I need the plate that closes the narrow end of a welded swing beam and carries its lifting eyes. Measure from the inner face of the beam's back plate. The end's outer face runs 85 mm out from there, to the corner where a sloping plate, 10 mm thick, leaves at 32° to it. The two side plates stand 736 mm apart inside.

Three DIN 580 eye bolts go in, all 45 mm from the back plate: two M16 at 225 mm either side of the middle (shank 27 mm, collar 35 mm) and one M10 in the middle. Beam and boom together weigh about 660 kg and may hang from the two M16 eyes, so 3.2 kN each. It lives indoors in a welding shop. We build 100 a year.

The eyes decide the thickness. In 20 mm plate an M16 thread gets 1.25 times its diameter; in 10 mm it would get barely 0.6. Bending is then no issue: 3.2 kN in the middle of an 80 mm span gives 65 N m, and on the 64 mm left beside the hole that is about 15 MPa.

The plate is S235, laser-cut to 80 by 736 mm, and welded in. It fills the width between the sides and meets the back plate, but stops 5 mm short of the corner, to make room for the sloping plate's thickness. The holes for the eyes are tapped through, so the long M16 shanks can stick out inside the beam. It is painted together with the beam.

CAD program (OpenSCAD, mm):

```openscad
// Beam end. x = 0 is the corner with the sloping plate, x = 85 the inner face of the back plate, and z = 0 the end's outer face.

$fn = 96;
eps = 0.01;

SHEET = 10;
SLEW_H = 70;
BEAM_W = 378;
BEAM_PLATE = 20;
BEAM_NOSE = [342, -175];  // where the chamfer leaves the front and meets the end
EYE_Y = -135;
EYE_Z = 225;

BEAM_INNER = -SLEW_H - BEAM_PLATE;

start = 5;
end = BEAM_INNER - BEAM_NOSE[1];
half = BEAM_W - SHEET;
eye = EYE_Y - BEAM_NOSE[1];

// Holes through a plate that lies on z = 0.
module pierced(spots, d, thickness) {
    for (spot = spots)
        translate([spot[0], spot[1], -eps])
            cylinder(d = d, h = thickness + 2 * eps);
}

difference() {
    translate([start, -half, 0])
        cube([end - start, 2 * half, BEAM_PLATE]);
    pierced([[eye, -EYE_Z], [eye, EYE_Z]], 16, BEAM_PLATE);
    pierced([[eye, 0]], 10, BEAM_PLATE);
}
```
